An electronic handwheel for setting up a milling machine rests on this part at the left side of the control desk. The handwheel's body is 335 mm long and 104 mm wide, weighs under 1 kg, and clings by magnets in its flat back; the operator pulls it off and puts it back many times a day. Its centre line should lie 75 mm from the desk's side, a flat wall of 3 mm steel sheet, and its back should slope with the desk's screen face, 16 degrees off upright. The part is welded to that wall. Twelve are needed a year.

The magnets need steel, so the rest is an angle of 3 mm DC01 sheet, laser-cut and folded once, and powder-coated after it is welded to the desk.

The shelf is 130 mm wide and 360 mm long. It reaches 55 mm beyond the handwheel's centre line, so the 104 mm body lies on it with 3 mm to spare at the outer edge. It is also 25 mm longer than the body. It has no rim or clip, because the magnets hold the handwheel and a rim would hinder lifting it. On so steep a shelf they hold it by friction alone: for 10 N of weight, and a friction of 0.2 on the coat, they must pull with at least 45 N. Their pull is not known, so the handwheel must first be tried on a coated sheet at this slope, with its cord hanging from it; if it slips, it needs stronger magnets. The shelf's two outer corners stand out 130 mm from the desk, the lower one at chest height and the upper one at face height, about 1.5 m above the floor. Square corners could cut, bruise or hurt an eye there, so they are rounded to a radius of 10 mm, and all edges are deburred. A knock against the bare shelf can still bruise, and its upper corner can still hurt an eye.

The other leg is 67 mm deep and lies flat against the desk's side along the full 360 mm. It points back, away from the handwheel, which leaves room for fingers beside the body. The weld along it carries the handwheel's weight, under 10 N at 75 mm, and the part's own 16 N at about 45 mm; the pull of the operator's hand is still the larger load.

The model, in CadQuery:

```python
"""Wheel holder. Drawn with the shelf level: x = 0 on the handwheel's centre line, x = 75 on the desk's side, and the handwheel's back at z = -3. On the desk, y runs up the slope."""

import cadquery as cq

PLATE = 3

result = (
    cq.Workplane("XZ")
    .moveTo(75, -70)
    .lineTo(75, -3 * PLATE)
    .tangentArcPoint((75 - 2 * PLATE, -PLATE), relative=False)
    .lineTo(-55, -PLATE)
    .lineTo(-55, -2 * PLATE)
    .lineTo(75 - 2 * PLATE, -2 * PLATE)
    .tangentArcPoint((75 - PLATE, -3 * PLATE), relative=False)
    .lineTo(75 - PLATE, -70)
    .close()
    .extrude(180, both=True)
    .edges("|Z and <X")
    .fillet(10)  # the shelf's free corners, at chest and face height; all edges are deburred
)
```
